We need the fixed foot of a welding robot, 1,500 a year. Datum: the upright turning axis, z = 0 on the stand, x forward.

- Stand: M16 at (±140, ±140); 10 mm dowels at (105, 152), (−105, −152).
- Reducer: 150 mm spigot standing at z = 70; nine M10 on 120 mm, from below; grease leaves at radius 66, 100° from x.
- Cable tube: 56 mm, flange under z = 55, four M5 on 72 mm.
- Turret above: rim 324 mm across at z = 163; neck 228 mm across down to z = 125; stop lug at radius 136 down to z = 108.
- Stop pin: 20 mm, at (−136, 0), seated at z = 105.
- Connector plate: x = −320, y ±85, z 3 to 125, on 3.5 mm foam; M4 at y ±77, z 14, 65, 114.
- Battery hatch: 78 x 112 mm on side y = 85, centre (−264, 62); four M4, ±33 mm along x and ±36 mm along z from there.

- Zero pin: a 6 mm gauge at (10, 171), through the foot's top at z = 160 into the turret.
- Earth lead: M5 from below at (−76, 0), z = 55.

Nine cables loop below the reducer. Loads: 1,100 Nm turning, 1,200 Nm tilting. Dust and splashes.

The foot must carry a reducer, hide a cable loop and take a stop's blow. Cast iron, sand cast foot up, gives drum, deck and connector box in one piece, with 3 to 4 mm of stock on the main seats.

The drum is 324 mm across to match the turret, with 8 mm walls above the deck. The deck is 15 mm thick at the reducer and leaves 55 mm below for the cables. They enter from the box through a 100 x 39 mm tunnel.

Tilting puts about 1,200 / (2 x 0.28 m) = 2.1 kN on each of two foot bolts; the foot is 340 mm square and 20 mm thick under their heads.

The drive presses on the stop pin with 1,100 / 0.136 = 8.1 kN. It sits 36 mm deep in a post that runs into the drum's wall, so the wall backs it. A run into the stop at speed is far harder: the payload alone, 10 kg at 1.44 m and 169° a second (4.25 m/s), brings 90 J, which would be 18 kN more on average if the pin's urethane sleeve gave all its 5 mm. It gives less than half of that, so the payload adds over 90 / 0.0025 = 36 kN. Pin and post are not proven for that. Before the foot is made, the energy of the whole turning arm must be worked out, and sleeve, pin and post sized for it.

A rib thickens the deck round the drilled grease gallery, which ends at an M10 thread outside.

The model, in CadQuery:

```python
"""Base."""

import math
import cadquery as cq

STOCK = 3  # left on faces that are machined
FOOT, FOOT_THICK = 340, 20
DRUM_D, DRUM_TOP, IRON_WALL = 324, 160, 8
DECK_UNDER, DECK_TOP, DECK_CAST = 55, 70, 74
BOX_REAR, BOX_HALF, BOX_TOP, BOX_GASKET = -320, 85, 125, 3.5
ZERO_BLOCK_FACE, ZERO_BLOCK_FOOT, BOX_LUG = 178, 112, (-200, -150)
PITCH = {4: 0.7, 5: 0.8, 6: 1, 8: 1.25, 10: 1.5}


def at_angles(d, angles):
    return [(d / 2 * math.cos(math.radians(a)), d / 2 * math.sin(math.radians(a))) for a in angles]


def circle_of(d, count, start=0.0):
    return at_angles(d, [start + 360 * k / count for k in range(count)])


def grid(us, vs):
    return [(u, v) for u in us for v in vs]


def about(centre, points):
    return [(centre[0] + u, centre[1] + v) for u, v in points]


def square(centre, width, height=None):
    """The two ranges of a rectangle about a centre."""
    return [(c - size / 2, c + size / 2) for c, size in zip(centre, (width, height or width))]


def slab(axis, xs, ys, zs, r):
    """A block between three ranges, with its edges along an axis rounded."""
    block = cq.Workplane("XY").box(xs[1] - xs[0], ys[1] - ys[0], zs[1] - zs[0], centered=False)
    return block.translate((xs[0], ys[0], zs[0])).edges("|" + axis).fillet(r)


def rods(axis, centres, d, start, end):
    """Round bosses or holes along an axis: (y, z) across X, (x, z) across Y, (x, y) across Z."""
    plane, sign = {"X": ("YZ", 1), "Y": ("XZ", -1), "Z": ("XY", 1)}[axis]
    return cq.Workplane(plane).workplane(offset=sign * start).pushPoints(centres).circle(d / 2).extrude(sign * (end - start))


def lathe(profile):
    """Revolves (diameter, z) points about Z."""
    return cq.Workplane("XZ").polyline([(d / 2, z) for d, z in profile]).close().revolve(360, (0, 0, 0), (0, 1, 0))


def tap_drill(size):
    return round(size - PITCH[size] + 0.01, 1)


def tapped(axis, mouth, points, size, depth):
    """Full thread to depth; the core hole goes three pitches further. The sign of depth is the way in."""
    core = depth + math.copysign(3 * PITCH[size], depth)
    return rods(axis, points, size, mouth, mouth + depth).union(rods(axis, points, tap_drill(size), mouth, mouth + core))


CENTRE = [(0, 0)]
FOOT_BOLTS, FOOT_DOWELS = grid((-140, 140), (-140, 140)), [(105, 152), (-105, -152)]
PLATE_SCREWS = grid((-77, 77), (14, 65, 114))
EARTH_AT = [(-76, 0)]
HATCH_AT = (-264, 62)
HATCH_WINDOW = (52, 96)
HATCH_SCREWS = grid((-33, 33), (-36, 36))
TUBE_SCREWS = circle_of(72, 4, 45)
J1_OUT_SCREWS = circle_of(120, 9)
DECK_HOLES = circle_of(240, 4, 45)
SIGHT_HOLE, SIGHT_FACE = [(20, 92)], 165
STOP_R = 136
STOP_POST = 105
STOP_PIN = 20
STOP_SUNK = 36
BUFFER_D = 30
ZERO_PIN = 6
J1_ZERO = [(10, 171)]
J1_DRAIN, GALLERY_Z = at_angles(132, [100]), 63  # grease goes in above the J1 gears, down through the reducer and out along the deck
J1_OUTLET = [(J1_DRAIN[0][0], GALLERY_Z)]
TUNNEL = ((-50, 50), (11, 50))  # from the connector box to the room under the deck

rear = BOX_REAR + BOX_GASKET
box = (
    cq.Workplane("XY")
    .workplane(offset=3)
    .polyline([(rear, -BOX_HALF), (-215, -BOX_HALF), (-195, -66), (-140, -66), (-140, 66), (-195, 66), (-215, BOX_HALF), (rear, BOX_HALF)])
    .close()
    .extrude(BOX_TOP - 3)
    .edges("|Z")
    .edges(cq.selectors.BoxSelector((-216, -BOX_HALF - 1, 0), (-194, BOX_HALF + 1, BOX_TOP)))
    .fillet(8)
    .faces(">Z")
    .edges("not(<X or >X)")
    .fillet(5)
)

sight_x, sight_z = square(SIGHT_HOLE[0], 26)
casting = (
    rods("Z", CENTRE, DRUM_D, 0, DRUM_TOP)
    .union(box)
    .union(slab("Z", *square((0, 0), FOOT), (-STOCK, FOOT_THICK + 2), 22))
    .union(slab("Z", (-22, 22), (150, ZERO_BLOCK_FACE), (ZERO_BLOCK_FOOT, DRUM_TOP), 4))  # block for the J1 zero pin
    .union(slab("Z", BOX_LUG, (-22, 22), (140, DRUM_TOP), 4))  # lug over the connector box
    .union(slab("Y", sight_x, (150, SIGHT_FACE), sight_z, 3))
)

# deck, cable room and stop post
rib_x, rib_z = square(J1_OUTLET[0], 20, 19)
stop_wall = (
    cq.Workplane("XY")
    .workplane(offset=DECK_TOP)
    .polyline([(-157, -14), (-154, -30), (20 - STOP_R, -30), (20 - STOP_R, 30), (-154, 30), (-157, 14)])
    .close()
    .extrude(STOP_POST - 4 - DECK_TOP)
    .edges("|Z and >X")
    .fillet(12)
)
hatch_x, hatch_z = square(HATCH_AT, *HATCH_WINDOW)
casting = (
    casting
    .cut(lathe([(0, DECK_CAST), (DRUM_D - 28, DECK_CAST), (DRUM_D - 2 * IRON_WALL, DECK_CAST + 6), (DRUM_D - 2 * IRON_WALL, DRUM_TOP), (0, DRUM_TOP)]))
    .cut(lathe([(0, -STOCK), (300, -STOCK), (298, DECK_UNDER - 4), (286, DECK_UNDER + 2), (0, DECK_UNDER + 2)]))
    .union(lathe([(0, DECK_UNDER - STOCK), (160, DECK_UNDER - STOCK), (174, DECK_UNDER + 2), (0, DECK_UNDER + 2)]))
    .union(slab("Y", rib_x, (78, DRUM_D / 2 - 10), rib_z, 3))  # rib round the grease gallery
    .cut(rods("Z", CENTRE, 50, 0, DRUM_TOP))
    .union(stop_wall)  # the wall backs the stop post
    .union(rods("Z", [(-STOP_R, 0)], BUFFER_D, STOP_POST - 4, STOP_POST + STOCK))
    .cut(slab("X", (rear, -300), (-70, 70), (12, 116), 12))
    .cut(slab("X", (-302, -222), (-77, 77), (11, 117), 8))
    .cut(slab("X", (-223, -168), (-58, 58), (11, 117), 8))
    .cut(slab("X", (-169, -125), *TUNNEL, 8))
    .cut(slab("Y", hatch_x, (60, BOX_HALF), hatch_z, 4))
)

piece = (
    casting
    # deck plugs
    .cut(tapped("Z", DECK_CAST, DECK_HOLES, 8, -17))
    # drain of the drum
    .cut(rods("Y", [(0, DECK_CAST + 3.5)], 6, -DRUM_D / 2, -DRUM_D / 2 + 16))
    # J1 grease outlet and grease gallery
    .cut(tapped("Y", DRUM_D / 2, J1_OUTLET, 10, -14))
    .cut(rods("Y", J1_OUTLET, tap_drill(10), DRUM_D / 2, DRUM_D / 2 - 99))
    # hatch screws
    .cut(tapped("Y", BOX_HALF, about(HATCH_AT, HATCH_SCREWS), 4, -8))
    # plate screws
    .cut(tapped("X", rear, PLATE_SCREWS, 4, 10))
    # sight hole for the J1 seal
    .cut(tapped("Y", SIGHT_FACE, SIGHT_HOLE, 6, -13))
    # foot
    .cut(slab("Z", *square((0, 0), FOOT + 10), (-STOCK, 0), 11))
    # underside of the deck
    .cut(rods("Z", CENTRE, 170, DECK_UNDER - STOCK, DECK_UNDER))
    # tube O-ring, squeezed by a fifth
    .cut(rods("Z", CENTRE, 61.2, DECK_UNDER, DECK_UNDER + 1.6))
    # tube screws and earth screw
    .cut(tapped("Z", DECK_UNDER, TUBE_SCREWS + EARTH_AT, 5, 9.5))
    # foot bolts
    .cut(rods("Z", FOOT_BOLTS, 18, 0, FOOT_THICK + 2))
    # dowels
    .cut(rods("Z", FOOT_DOWELS, 10, 0, FOOT_THICK + 2))
    # reducer seat, with the chamfer at its mouth
    .cut(lathe([(0, DECK_TOP), (150, DECK_TOP), (150, DECK_CAST - 1), (152, DECK_CAST), (0, DECK_CAST)]))
    # cable tube bore
    .cut(rods("Z", CENTRE, 56, DECK_UNDER - 1, DECK_UNDER + 15))
    # stop post
    .cut(rods("Z", [(-STOP_R, 0)], BUFFER_D + 2, STOP_POST, STOP_POST + STOCK))
    # bolt faces
    .cut(rods("Z", FOOT_BOLTS, 32, FOOT_THICK, FOOT_THICK + 2))
    # reducer screws
    .cut(rods("Z", J1_OUT_SCREWS, 11, DECK_TOP - 15, DECK_TOP))
    # grease drain
    .cut(rods("Z", J1_DRAIN, 6, GALLERY_Z, DECK_TOP))
    # stop pin
    .cut(rods("Z", [(-STOP_R, 0)], STOP_PIN, STOP_POST - STOP_SUNK, STOP_POST))
    # J1 zero pin
    .cut(rods("Z", J1_ZERO, ZERO_PIN, DRUM_TOP - 48, DRUM_TOP))
)

result = piece
```
